This part closes the right side of a welded, gas-tight cabinet that stores photomask pods in dry nitrogen. It also gives two stacked doors their hinge side and sealing face. Heights are from its lower edge.

- Cabinet side 1540 mm high and 500 mm deep
- Door openings from 45 to 732.5 mm and from 807.5 to 1495 mm; their edge lies 60 mm in from the side
- Front rails, 30 mm deep, meet it flush above, between and below the openings
- Door seals press on the front face, 30 to 47 mm in from the side
- Four hinges, centred at 150.5, 625.5, 914.5 and 1389.5 mm, 15 mm in from the side; each has two M5 screws 40 mm apart, into blocks behind the face that are welded to face and side, with a 3 mm rib over and under each block
- Leaning on an open door pulls each hinge forward with 1.1 kN
- Floor, roof, duct wall and back are welded to its inner face
- Cleanroom; wiped down
- 120 a year

Side and door jamb are one piece of 1.5 mm 304 sheet, laser-cut, folded and TIG-welded into the shell. The front corner is then a bend and not a seam, and the cabinet needs no separate frame.

The jamb is 60 mm wide. Its outside bends have a 3 mm radius, so the face is flat from 3 to 57 mm, and the seal at 30 to 47 mm lies wholly on it.

Along each opening the jamb turns back 30 mm. This lip makes the jamb a channel, which resists the pull of the hinges far better than a flat strip. The pull acts 15 mm in from the side and would still twist so thin a channel, so the ribs at the blocks tie side, face and lip together. The lip stops at the ends of each opening, so that the rails can butt against the jamb's edge with their faces flush. Small reliefs there let the fold end cleanly.

The only holes are eight of 5.5 mm for the hinge screws. The threads behind them have to be blind, or gas would leak along them. The blocks have to be welded in gas-tight too, as each hole also opens on the joint between face and block.

The part in build123d (millimetres):

```python
"""Right side panel, drawn about the middle of its front corner, 770 above its lower edge; y runs to the rear.

The heights in the constants are from the room's floor, 105 under that edge.
"""

from build123d import *

SHEET = 1.5
BEND = 2 * SHEET  # outside radius
CLEAR = {3: 3.4, 4: 4.5, 5: 5.5, 6: 6.6, 8: 9}
WIDTH = 1000
DEPTH = 500
BASE_Z, BODY_H = 105, 1540
JAMB, END_RAIL, MID_RAIL, FRAME_D = 60, 45, 75, 30
HALF = WIDTH / 2
OPENING_H = (BODY_H - MID_RAIL) / 2 - END_RAIL
FLOOR_Z = BASE_Z + END_RAIL
MID_Z = BASE_Z + BODY_H / 2
DOOR_H = 746
DOOR_GAP = 18
DOOR_ZS = [MID_Z + way * (DOOR_H + DOOR_GAP) / 2 for way in (1, -1)]  # upper, lower
HINGE_X = 485
HINGE_PITCH = 475
HINGE_ZS = [z + way * HINGE_PITCH / 2 for z in DOOR_ZS for way in (1, -1)]
HINGE_SCREWS = 40
UP = (0, 0, 1)
RIGHT = (1, 0, 0)
REAR = (0, 1, 0)
FRONT = (0, -1, 0)
CUT = Mode.SUBTRACT


def outline(*corners):
    """A polygon; a corner (u, v, r) is rounded, or chamfered where r is negative."""
    with BuildSketch(mode=Mode.PRIVATE) as shape:
        points = [corner[:2] for corner in corners]
        turn = sum(a[0] * b[1] - b[0] * a[1] for a, b in zip(points, points[1:] + points[:1]))
        Polygon(*(points if turn > 0 else points[::-1]), align=None)
        for corner in corners:
            if len(corner) == 3:
                (fillet if corner[2] > 0 else chamfer)(shape.vertices().sort_by_distance(corner[:2])[0], abs(corner[2]))
    return shape.sketch


def folded(*points, t=SHEET):
    """The section of a sheet with square bends. One face runs through the points, and the metal lies on its left."""
    points = [Vector(p) for p in points]
    lefts = [Vector(UP).cross(b - a).normalized() for a, b in zip(points, points[1:])]
    near, far = [(points[0],)], [(points[0] + lefts[0] * t,)]
    for point, before, after in zip(points[1:], lefts, lefts[1:]):
        outside = before.cross(after).Z > 0
        near.append((point, 2 * t if outside else t))
        far.append((point + (before + after) * t, t if outside else 2 * t))
    near.append((points[-1],))
    far.append((points[-1] + lefts[-1] * t,))
    return outline(*[(p.X, p.Y, *radius) for p, *radius in near + far[::-1]])


def block(x0, x1, y0, y1, z0, z1):
    return Solid.make_box(abs(x1 - x0), y1 - y0, z1 - z0, Plane((min(x0, x1), y0, z0)))


def at(point, axis=UP, x=None):
    """A place whose z points along the axis."""
    return Location(Plane(point, x or (REAR if axis[0] else RIGHT), axis))


side = 1
screw = 5
holes = [(HINGE_X, z + way * HINGE_SCREWS / 2) for z in HINGE_ZS for way in (-1, 1)]

with BuildPart() as panel:
    extrude(folded((0, DEPTH), (0, 0), (JAMB, 0)), amount=BODY_H / 2, both=True)
    for sill in (FLOOR_Z - MID_Z, MID_RAIL / 2):
        add(block(JAMB - BEND - 1, JAMB, 0, SHEET, sill - SHEET, sill + OPENING_H + SHEET), mode=CUT)
        extrude(Plane.XY.offset(sill) * folded((JAMB / 2, 0), (JAMB, 0), (JAMB, FRAME_D)), amount=OPENING_H)
    if side > 0:
        mirror(about=Plane.YZ, mode=Mode.REPLACE)
    with Locations(*[at((x - side * HALF, 0, z - MID_Z), FRONT) for x, z in holes]):
        Hole(CLEAR[screw] / 2, SHEET)

result = panel.part
```
